- Closes each end of a carrier's deck frame, between two lengthwise steel rails whose inner faces are 590 mm apart.
- Its top must be flush with the rails' tops, under the deck plate. The rails are 60 mm high.
- At the rear end, a removable tail cover is held to the beam's outer face by two M6 screws at 204 mm either side of the centreline, 20 mm below the top. They are driven from inside the frame; their heads are 10 mm across.
- A 300 mm long steel ledge is welded to the middle of the outer face.
- Load: a quarter of the 500 kg payload, 1.23 kN, on mid-span.
- Wet greenhouse air.
- Two per carrier, 150 carriers a year. The same piece should serve front and rear.

A 590 mm length of 40 × 40 × 3 S235 tube, sawn square, fills the gap and gives a flat face for the ledge. With 1.23 kN at mid-span the moment is 181 N m; over 4,660 mm³ that is 39 MPa, and the beam sags about 0.3 mm.

The tail's screws have to clamp on one wall only, or they would squeeze the tube. At ±204 a 6.6 mm hole goes through the outer wall, and a 14 mm hole in the inner wall lets the 10 mm head and its key pass. Both are on the tube's mid-height, 20 below the top. They are drilled in one line after welding.

The front beam gets the same holes and doesn't use them, which saves a second part number.

CAD program (FreeCAD, mm):

```python
"""End beam."""

import FreeCAD as App
import Part
from FreeCAD import Vector

CAP_SCREW_X = 303
SIDES = (1, -1)
FRAME_X = 355
TUBE = 40
TUBE_WALL = 3
RAIL = 60
CAP_ANGLE_X = 317
TAIL_ANGLE_X = 190
TAIL_SCREW_XS = [s * (TAIL_ANGLE_X + CAP_ANGLE_X - CAP_SCREW_X) for s in SIDES]
CLEAR = {3: 3.4, 4: 4.5, 5: 5.5, 6: 6.6, 8: 9, 10: 11, 14: 16}
Y = Vector(0, 1, 0)


def oblong(w, h, r, start, end):
    """A bar along x with its long edges rounded."""
    bar = Part.makeBox(end - start, w, h, Vector(start, -w / 2, -h / 2))
    return bar.makeFillet(r, [e for e in bar.Edges if e.BoundBox.XLength > 1])


def holes(shape, spots, way, d, depth):
    return shape.cut([Part.makeCylinder(d / 2, depth, spot, way) for spot in spots])


def tube(w, h, wall, start, end):
    outer = oblong(w, h, 2 * wall, start, end)
    return outer.cut(oblong(w - 2 * wall, h - 2 * wall, wall, start, end))


part = tube(TUBE, TUBE, TUBE_WALL, RAIL - FRAME_X, FRAME_X - RAIL)
for d, depth in ((CLEAR[6], TUBE), (14, TUBE_WALL)):  # the heads pass the inner wall
    part = holes(part, [Vector(x, -TUBE / 2, 0) for x in TAIL_SCREW_XS], Y, d, depth)

result = part.removeSplitter()
Part.show(result)
```
